As paint leaves a spray gun's cup, air must enter through the lid, yet paint must not drip out when the gun is tipped. This part closes the lid's central socket and does both. Distances run down from the socket's top face.

- Socket: 13 mm outside. Its bore narrows from 9.2 mm at the top to 8.8 mm at 7.5 mm. A ledge at 8 mm opens it to 9.8 mm.
- Lid: its crown lies 7.5 mm down beside the socket and 10.6 mm down at a radius of 33 mm. The part must not rest on it.
- The cup's axis leans 23 degrees to the rear in use.
- The part stays in when the gun is swung, and pulls out by hand for cleaning.
- It meets paint, ketones and esters.
- 20,000 a year, one per lid.

Air and drips share one path, so the path is made narrow: a groove 1 mm wide and 0.5 mm deep along a plug that otherwise fills the socket's mouth. With the hood's tail to the rear it lies on the front side, which is the high side when the cup leans back. The round socket does not hold it there, so the tail is turned to the rear by hand once the lid is on. How well it holds drips has to be tried with real paint.

Below the 2.5 mm plug the post splits into two legs, 4 mm wide. Their barbs are 9.4 mm across and snap under the ledge, 0.3 mm a side. That is enough to hold, and their sloping faces let a firm pull release them.

Above the socket a teardrop hood, about 50 mm long with a 1.6 mm wall, covers the groove and gives fingers a grip. Its rim slopes to follow the lid and stays clear of it.

The vent is moulded in PP, which flexes at the legs and resists the thinners.

The model, in FreeCAD:

```python
"""Vent. Z runs up the cup's axis from the cup's foot, so the socket's top face lies at 163; X runs to the rear."""

import math
import FreeCAD as App
import Part
from FreeCAD import Vector

SOCKET_D, SOCKET_MOUTH, SOCKET_BORE, SOCKET_TOP, SOCKET_LEDGE = 13, 9.2, 8.8, 163, 155
VENT_WALL, VENT_TAIL = 1.6, 28
VENT_PLUG, VENT_LEG, VENT_GROOVE = 2.5, 4, 1
VENT_LEVELS = [(157.5, 6, 14, 7.5), (169.5, 12, 8, 5.5)]  # rim and top: height on the axis, slope, radius at the nose and at the tail


def revolved(outline):
    """A turned blank from its (diameter, z) corners."""
    points = [(0, outline[0][1]), *[(d / 2, z) for d, z in outline], (0, outline[-1][1])]
    profile = Part.makePolygon([Vector(x, 0, z) for x, z in points + points[:1]])
    return Part.Face(profile).revolve(Vector(0, 0, 0), Vector(0, 0, 1), 360)


def vent_plane(level, lower=0):
    return App.Placement(Vector(0, 0, level[0] - lower), App.Rotation(Vector(0, 1, 0), level[1]))


def vent_shell(wall):
    """The teardrop of the vent cap, or the room inside it."""
    sections = []
    for level, lower in zip(VENT_LEVELS, (0, wall)):
        nose, tail = level[2] - 1.1 * wall + 0.4 * lower, level[3] - 1.1 * wall + 0.3 * lower
        lean = (nose - tail) / VENT_TAIL
        across = math.sqrt(1 - lean**2)
        plane = vent_plane(level, lower)
        a, b, c, d, e, f = [
            plane.multVec(Vector(x, y, 0))
            for x, y in [
                (nose * lean, nose * across),
                (-nose, 0),
                (nose * lean, -nose * across),
                (VENT_TAIL + tail * lean, -tail * across),
                (VENT_TAIL + tail, 0),
                (VENT_TAIL + tail * lean, tail * across),
            ]
        ]
        sections.append(
            Part.Wire([
                Part.Arc(a, b, c).toShape(),
                Part.LineSegment(c, d).toShape(),
                Part.Arc(d, e, f).toShape(),
                Part.LineSegment(f, a).toShape(),
            ])
        )
    shell = Part.makeLoft(sections, True)
    top = max(shell.Faces, key=lambda face: face.CenterOfMass.z)
    return shell.makeFillet(3 - wall, top.Edges)


neck, barb, foot, hip = SOCKET_BORE + 0.12, SOCKET_BORE + 0.6, SOCKET_LEDGE - 2, SOCKET_TOP - VENT_PLUG

# it plugs the socket, and the barbs of its two legs snap under the ledge
post = revolved([(SOCKET_BORE - 0.6, foot), (barb, SOCKET_LEDGE - 0.7), (barb, SOCKET_LEDGE - 0.36), (neck, SOCKET_LEDGE - 0.07), (SOCKET_MOUTH + 0.06, SOCKET_TOP),
                 (SOCKET_MOUTH + 0.8, SOCKET_TOP), (SOCKET_MOUTH + 1.2, SOCKET_TOP + 10)])
post = post.cut(revolved([(6.6, foot), (6.2, SOCKET_TOP + 10)]))
corners = [(VENT_LEG / 2 - 0.2, foot), (SOCKET_D, foot), (SOCKET_D, hip), (VENT_LEG / 2, hip)]
beside_leg = Part.Face(
    Part.makePolygon([Vector(x, -SOCKET_D, z) for x, z in corners + corners[:1]])
).extrude(Vector(0, 2 * SOCKET_D, 0))
post = post.cut(beside_leg)
post = post.cut(beside_leg.mirror(Vector(0, 0, 0), Vector(1, 0, 0)))
groove = Part.makeBox(  # a narrow groove lets air in and holds drips back
    2, VENT_GROOVE, VENT_PLUG + 1,
    Vector(VENT_GROOVE / 2 - SOCKET_MOUTH / 2 - 2, -VENT_GROOVE / 2, SOCKET_TOP + VENT_GROOVE / 2 - VENT_PLUG - 1),
)
post = post.cut(groove)
above = Part.makeBox(4 * SOCKET_D, 4 * SOCKET_D, 2 * SOCKET_D, Vector(-2 * SOCKET_D, -2 * SOCKET_D, 0))
above.Placement = vent_plane(VENT_LEVELS[1], VENT_WALL - 0.2)
post = post.cut(above)

vent = vent_shell(0).cut(vent_shell(VENT_WALL)).fuse(post)

result = vent
Part.show(result)
```
